We need the piece that holds an oil gauge on a gearbox. It joins the sump's 1/2-14 NPT port to a tee with a 3/8-18 NPT port, on one axis. Take the end inside the sump as datum. The tee's thread is made up 8 mm, and its face should stand no more than 25 mm off the sump wall.

A 5.5 mm sampling tube passes through on the axis, held only from the tee's side. The gauge's oil flows in round it, so leave at least 2 mm clear on every side.

Worst loads: a 200 N knock sideways, 122 mm from the datum along the axis; or 100 N on the gauge's top, which twists this piece with 16.4 Nm. Oil to 121 °C, no pressure. The fitter tightens it with a spanner. Yearly number: 2,000.

A reducing hex nipple does this in one piece. I turn it from 7/8 inch hexagon in free-cutting brass; that is the stock that just covers the 21.3 mm thread, so little is cut away.

The bore is 11 mm, which leaves 2.75 mm round the tube. The weakest section is the smaller thread: its root at the tee's face is about 14.8 mm across, leaving 1.9 mm of wall. The knock acts 94 mm from there, and 18.8 Nm / 221 mm³ gives 85 MPa. The twist gives 37 MPa in shear. Both are well inside what brass rod bears.

Each threaded end is 15 mm long, with 13.7 mm of thread and a chamfered start. The hexagon between them is 5.5 mm, enough for a spanner. With 8 mm in the sump, about hand tight, the tee's face stands 19.5 mm off the wall, and a little less once tightened. Both mouths of the bore are countersunk.

The model, in CadQuery:

```python
"""Shank."""

from math import cos, radians, tan
import cadquery as cq

INCH = 25.4
BREAK = 0.3  # edge break and lead-in
TAPER, PIPE_DEPTH = 16, 0.8  # NPT to the gauges of ASME B1.20.1: male and female taper 1 in 16, the male is 0.8 pitch deep
PIPE_CREST = 0.08  # off the male's largest crest: the middle of that standard's truncation, so the flanks meet first
# Threads: diameter, pitch, tip diameter
NPT_1_2 = (21.34, INCH / 14, 20.72)  # into the sump
NPT_3_8 = (17.1, INCH / 18, 16.67)
SHANK_AF = 7 / 8 * INCH
SHANK_END = 15
SHANK_HEX = 5.5
SHANK_BORE = 11
SHANK_L = 2 * SHANK_END + SHANK_HEX


def half_section(*corners):
    """The face that is revolved about z, from corners (diameter, z)."""
    return cq.Workplane("XZ").polyline([(d / 2, z) for d, z in corners]).close()


def hexagon(af, z, length):
    """A length of hex bar, its corners chamfered 30 degrees at both ends."""
    face, rim = af - 0.1, 1.2 * af
    rise = (rim - face) / 2 * tan(radians(30))
    envelope = half_section((0, z), (face, z), (rim, z + rise), (rim, z + length - rise), (face, z + length),
                            (0, z + length)).revolve()
    return (
        cq.Workplane("XY", origin=(0, 0, z))
        .polygon(6, af / cos(radians(30)))
        .extrude(length)
        .intersect(envelope)
    )


def pipe_end(thread, tip, shoulder):
    """The half section of a male pipe thread: chamfer, taper, and run-out to the shoulder."""
    d, pitch, tip_d = thread
    way, lead, crest = (1 if shoulder > tip else -1), PIPE_DEPTH * pitch, tip_d - PIPE_CREST
    return half_section((0, tip), (crest - 2 * lead, tip), (crest + lead / TAPER, tip + way * lead),
                        (d, tip + way * (d - crest) * TAPER), (d, shoulder), (0, shoulder))


shank = (
    hexagon(SHANK_AF, SHANK_END, SHANK_HEX)
    .union(pipe_end(NPT_1_2, 0, SHANK_END).revolve())
    .union(pipe_end(NPT_3_8, SHANK_L, SHANK_L - SHANK_END).revolve())
)
# Oil for the gauge passes between this bore and the sampling tube
for end in ("<Z", ">Z"):
    shank = (
        shank.faces(end)
        .workplane(origin=(0, 0, 0))
        .cskHole(SHANK_BORE, SHANK_BORE + 2 * BREAK, 90)
    )

result = shank
```
